One reducer shaft on each side of a robot drives two roller chains, one to each wheel. Datum: reducer's face, z outward along the shaft, mm.
- Chains: pitch 12.7, rollers 8.51, inner width 7.9, plates 12 high, 20.6 over the pins. They run at z = 28 and 52.
- 15 teeth for each chain.
- Shaft: DIN 5480 W22 x 1.25 x 16 spline from z = 20 to 55, ending at z = 56, with an M8 thread in its end. A 45 mm collar ends at z = 20.
- Torque: 105 N m rated, 211 N m peak, both directions. Either chain may take all of it.
- Must pass through an 80 mm opening with the unit.
- Some grit and little grease. 400 a year.

Either chain may carry everything, so both rows are full size and cut in one piece of C45: turned, teeth milled, bore broached, then hardened against grit. Two separate sprockets would need a second joint on a short shaft.

A spline suits torque that reverses. At 211 N m, with all 16 teeth sharing 35 mm of length, the flanks see about 33 MPa.

The hub is 42 mm across. That leaves 10 mm of wall outside the spline and 2.9 mm under the chain plates. The tips reach 66 mm, inside the 80 mm opening. Teeth 7.2 mm wide, bevelled at the tips, enter the 7.9 mm chain easily.

The piece runs from the collar to z = 56.5, half a millimetre past the shaft's end. A washer under the M8 screw therefore clamps the sprocket, not the shaft.

The part in build123d (millimetres):

```python
"""Twin sprocket."""

import math
from build123d import *

SPROCKET_L, SPROCKET_FACE, SPROCKET_ROW = 46, -15, 11  # the wheels' sprockets, which set the chains' planes: length, outer end from the hull's side, and teeth from one end
NUT_FACE = SPROCKET_FACE - SPROCKET_L
CHAMFER = 0.5
PITCH = 12.7
TOOTH_W = 7.2
TOOTH_TIP, TOOTH_SEAT, TOOTH_FLANK, TOOTH_BEVEL = 2.6, 4.4, 26, (5, 1)  # over the pitch circle; roller seat; angle; height and width of the side bevel
DRIVE_TEETH = 15
SPROCKET_HUB = 42
SHORT_PLANE, LONG_PLANE = SPROCKET_FACE - SPROCKET_ROW, NUT_FACE + SPROCKET_ROW
REDUCER_FACE = -78  # from the hull's side
SHAFT_COLLAR = 20
SHAFT_END = 56
SPLINE_TEETH, SPLINE_D, SPLINE_TOOTH = 16, 20, 2.32  # DIN 5480, 22 x 1.25 x 30 x 16: reference circle, and the tooth's thickness on it
HUB_SPLINE = (19.5, 22, 0.04)
TWIN_ROWS, TWIN_END = (LONG_PLANE - REDUCER_FACE, SHORT_PLANE - REDUCER_FACE), SHAFT_END + 0.5


def pitch_radius(teeth):
    return PITCH / 2 / math.sin(math.pi / teeth)


def section(points):
    """Half section of a round piece from (radius, z) points, to revolve about z."""
    return Face(Wire.make_polygon([(r, 0, z) for r, z in points]))


def tooth_gap(seat, length):
    """The two straight flanks that leave a roller's seat toward +x: where each starts and ends."""
    sin, cos = math.sin(math.radians(TOOTH_FLANK)), math.cos(math.radians(TOOTH_FLANK))
    return [(run * cos - seat * sin, side * (run * sin + seat * cos)) for run, side in ((length, 1), (0, 1), (0, -1), (length, -1))]


def tooth_row(teeth, station):
    """Half section of one row of teeth, from the hub out and back."""
    tip, (bevel_h, bevel_w) = pitch_radius(teeth) + TOOTH_TIP, TOOTH_BEVEL
    half = [(SPROCKET_HUB / 2, TOOTH_W / 2), (tip - bevel_h, TOOTH_W / 2), (tip, TOOTH_W / 2 - bevel_w)]
    return [(r, station - w) for r, w in half] + [(r, station + w) for r, w in half[::-1]]


def spline(minor, major, play):
    """Corners of the spline's teeth, whose involute flanks are drawn straight."""
    flank = [(d / 2, (SPLINE_TOOTH + play) / 2 - (d - SPLINE_D) / 2 * math.tan(math.radians(30))) for d in (minor, major)]
    tooth = [Vector(r, -w) for r, w in flank] + [Vector(r, w) for r, w in flank[::-1]]
    return [tuple(corner.rotate(Axis.Z, 360 * k / SPLINE_TEETH))[:2] for k in range(SPLINE_TEETH) for corner in tooth]


def sprocket(teeth, rows, start, end, bore, lead_in):
    """A turned blank with its teeth milled; a gap points along +x."""
    hub, r, c = SPROCKET_HUB / 2, bore / 2, CHAMFER
    with BuildPart() as wheel:
        revolve(section([
            (r, start + lead_in), (r + lead_in, start), (hub - c, start), (hub, start + c), *[p for row in rows for p in tooth_row(teeth, row)],
            (hub, end - c), (hub - c, end), (r + lead_in, end), (r, end - lead_in),
        ]), Axis.Z)
        with BuildSketch(Plane.XY.offset(start)):
            with PolarLocations(pitch_radius(teeth), teeth):
                Circle(TOOTH_SEAT)
                Polygon(*tooth_gap(TOOTH_SEAT, 5), align=None)
        extrude(amount=end - start, mode=Mode.SUBTRACT)
    return wheel.part


with BuildPart() as wheel:
    add(sprocket(DRIVE_TEETH, TWIN_ROWS, SHAFT_COLLAR, TWIN_END, HUB_SPLINE[0], CHAMFER))
    with BuildSketch():
        Polygon(*spline(*HUB_SPLINE), align=None)
    extrude(amount=TWIN_END, mode=Mode.SUBTRACT)

result = wheel.part
```
